This rocking lever carries a robot's right drive wheel, gearmotor and front castor. Measured from the axle line and the gearbox's face, it meets a 50 mm gearbox pilot with four M5 threads on 70 mm, two 20 × 42 × 12 mm axle bearings whose lock nut needs a 38 mm socket, a 60 mm cap that holds them in with four M3 screws on 51 mm, a 160 mm tyre that starts 17 mm out on a wheel hollowed to 126 mm, a pivot pin 120 mm ahead and 25 mm below, in 14 mm bushes with 1 mm flanges between lugs 39.8 mm apart, a level castor carrier 20 mm above, with M8 screws 145 and 178 mm ahead and 18.5 mm out, and a 27 mm spring, its foot 1.6 mm below, round a 10 mm rod, 105 mm behind and 19 mm out. It rocks 5° up and 3.5° down, each wheel bears up to 500 N, and 200 are made yearly.

The tyre decides the shape. Beside it the arm is a 12 mm web, which leaves 5 mm. The 60 mm hub reaches into the hollow wheel, and elsewhere the full 37 mm width appears only beyond the tyre, from 105 mm ahead and 86 mm behind. With the bush flanges, 37 mm leaves 0.8 mm of play between the lugs.

So many square faces and bores on one piece, at 200 a year, suit milling from 6061-T6. The web is lightly loaded: 500 N × 100 mm on a web 12 mm thick and about 60 mm deep gives 7 MPa.

Both bearings enter from outside against a shoulder, and a 38.5 mm throat behind it passes the nut's socket. The M8 threads are 17 mm deep, about two diameters, as aluminium needs. The rod's hole is 15 mm wide and set 1 mm back, which clears the rod through the whole swing.

The part in CadQuery (millimetres):

```python
"""Swing arm. Its z runs outward along the axle from the gearbox's face, its x points ahead and its y up."""

import math
import cadquery as cq


def sin(degrees):
    return math.sin(math.radians(degrees))


def cos(degrees):
    return math.cos(math.radians(degrees))


def ring(d, count, start=0):
    return [(d / 2 * cos(start + 360 * k / count), d / 2 * sin(start + 360 * k / count)) for k in range(count)]


SIDES = (-1, 1)  # below and above
PITCH = {3: 0.5, 4: 0.7, 5: 0.8, 6: 1, 8: 1.25, 10: 1.5}
CLEAR = {3: 3.4, 4: 4.5, 5: 5.5, 6: 6.6, 8: 9, 10: 11}
LEAD_IN = 0.5
CASTOR_H = 100
WHEEL_D = 160
AXLE_Z = WHEEL_D / 2
ARM_WEB, ARM_W, ARM_R, HUB_D, PIVOT_BOSS = 12, 37, 44, 60, 30
PIVOT = 120
PIVOT_Z = 55
BUSH_D = 14
ARM_NOSE, ARM_NOSE_T, CARRIER_SCREW_YS, CARRIER_THREAD = (128, 192), 22, (145, 178), 17
TAIL, TAIL_Z, TAIL_HALF, TAIL_T, TAIL_HOLE, TAIL_HOLE_SET, SPRING_OUT = 105, 73.4, 20, 10, 15, 1, 19
FLANGE_PILOT = 50
PILOT_DEPTH = 3.5
FLANGE_PCD = 70
HUB_BEARING, HUB_THROAT = (20, 42, 12), 38.5  # 6004; the throat takes a KM4 socket
HUB_SEAT = ARM_W - 2 * HUB_BEARING[2]
CAP_PCD = 51
SPRING_Z = TAIL_Z + TAIL_T / 2


def level(z):
    return cq.Plane(origin=(0, 0, z), xDir=(1, 0, 0), normal=(0, 0, 1))


def rounded(*corners):
    """A polygon of (x, y) or (x, y, radius) corners."""
    points, outline = [cq.Vector(c[0], c[1]) for c in corners], cq.Workplane("XY")
    for k, p in enumerate(points):
        r = corners[k][2] if len(corners[k]) > 2 else 0
        a, b = (points[k - 1] - p).normalized(), (points[(k + 1) % len(points)] - p).normalized()
        half = math.acos(max(-1, min(1, a.dot(b)))) / 2
        start = p + a * (r / math.tan(half)) if r else p
        outline = outline.lineTo(start.x, start.y) if k else outline.moveTo(start.x, start.y)
        if r:
            middle, end = p + (a + b).normalized() * (r / math.sin(half) - r), p + b * (r / math.tan(half))
            outline = outline.threePointArc((middle.x, middle.y), (end.x, end.y))
    return outline.close()


def rims(part, *circles):
    """The round edges at these (diameter, z)."""
    return part.edges("%CIRCLE").filter(
        lambda e: any(abs(e.radius() - d / 2) < 1e-3 and abs(e.Center().z - z) < 1e-3 for d, z in circles)
    )


def holes(plane, spots, d, depth):
    return cq.Workplane(plane).pushPoints(spots).circle(d / 2).extrude(-depth)


def tapped(plane, spots, d, depth):
    """Blind threads, drilled three pitches deeper."""
    return holes(plane, spots, d, depth).union(holes(plane, spots, round(d - PITCH[d], 1), depth + 3 * PITCH[d]))


def tangent(point, r, turn):
    """Where a line from the point touches the circle about the origin, going round anticlockwise (1) or clockwise (-1)."""
    angle = math.degrees(math.atan2(point[1], point[0]) + turn * math.acos(r / math.hypot(*point[:2])))
    return (r * cos(angle), r * sin(angle))


def around(before, after, r):
    """The corner, rounded to the circle about the origin, where its tangents from two points meet."""
    (px, py), (qx, qy) = tangent(before, r, 1), tangent(after, r, -1)
    scale = r**2 / (r**2 + px * qx + py * qy)
    return ((px + qx) * scale, (py + qy) * scale, r)


def arm_top(z):
    """A level face of the arm that lies at this height above the floor; its y runs from the arm's inner face."""
    return cq.Plane(origin=(0, z - AXLE_Z, 0), xDir=(-1, 0, 0), normal=(0, 1, 0))


def on_arm_top(spots):
    return [(-forward, out) for forward, out in spots]


CARRIER_SCREWS, TAIL_EYE = [(y, ARM_W / 2) for y in CARRIER_SCREW_YS], [(-TAIL - TAIL_HOLE_SET, SPRING_OUT)]

root, face, (x, y), boss = TAIL - TAIL_HALF + 1, level(ARM_W), (PIVOT, PIVOT_Z - AXLE_Z), PIVOT_BOSS / 2
tail, pad = TAIL_Z - AXLE_Z, CASTOR_H - AXLE_Z
nose = rounded(
    (x - boss, y - boss, 14), (x + boss, y - boss, 20), (ARM_NOSE[1], pad - ARM_NOSE_T, 4),
    (ARM_NOSE[1], pad, 2), (ARM_NOSE[0], pad, 4), (x - boss, y + 10, 14),
).extrude(ARM_W)
chin, brow, heels = (x, y - boss), (ARM_NOSE[0] - 4, pad, 12), [(8 - root, tail + s * TAIL_T / 2, 12) for s in SIDES]
web = rounded(
    chin, (CARRIER_SCREW_YS[0], pad), brow, around(brow, heels[1], ARM_R), heels[1],
    (-TAIL - TAIL_HALF, heels[1][1], 2), (-TAIL - TAIL_HALF, heels[0][1], 2), heels[0], around(heels[0], chin, ARM_R),
).extrude(ARM_WEB)
tail_pad = (
    cq.Workplane("XY")
    .box(TAIL + TAIL_HALF - root, TAIL_T, ARM_W, centered=(True, True, False))
    .edges("|Z").fillet(2)
    .translate((-(TAIL + TAIL_HALF + root) / 2, tail, 0))
)

arm = (
    web
    .union(cq.Workplane("XY").circle(HUB_D / 2).extrude(ARM_W))
    .union(nose)
    .union(tail_pad)
    .cut(holes(face, [(0, 0)], HUB_BEARING[1], ARM_W - HUB_SEAT))
    .cut(holes(face, [(0, 0)], HUB_THROAT, ARM_W))
    .cut(holes(level(PILOT_DEPTH), [(0, 0)], FLANGE_PILOT, PILOT_DEPTH))
    .cut(holes(face, [(x, y)], BUSH_D, ARM_W))
)
arm = rims(arm, (HUB_BEARING[1], ARM_W), (BUSH_D, ARM_W), (BUSH_D, 0), (FLANGE_PILOT, 0)).chamfer(LEAD_IN)
arm = (
    arm
    .cut(holes(level(ARM_WEB), ring(FLANGE_PCD, 4, 45), CLEAR[5], ARM_WEB))
    .cut(tapped(face, ring(CAP_PCD, 4), 3, 8))
    .cut(holes(arm_top(SPRING_Z), on_arm_top(TAIL_EYE), TAIL_HOLE, TAIL_T))
    .cut(tapped(arm_top(CASTOR_H), on_arm_top(CARRIER_SCREWS), 8, CARRIER_THREAD))
)

result = arm
```
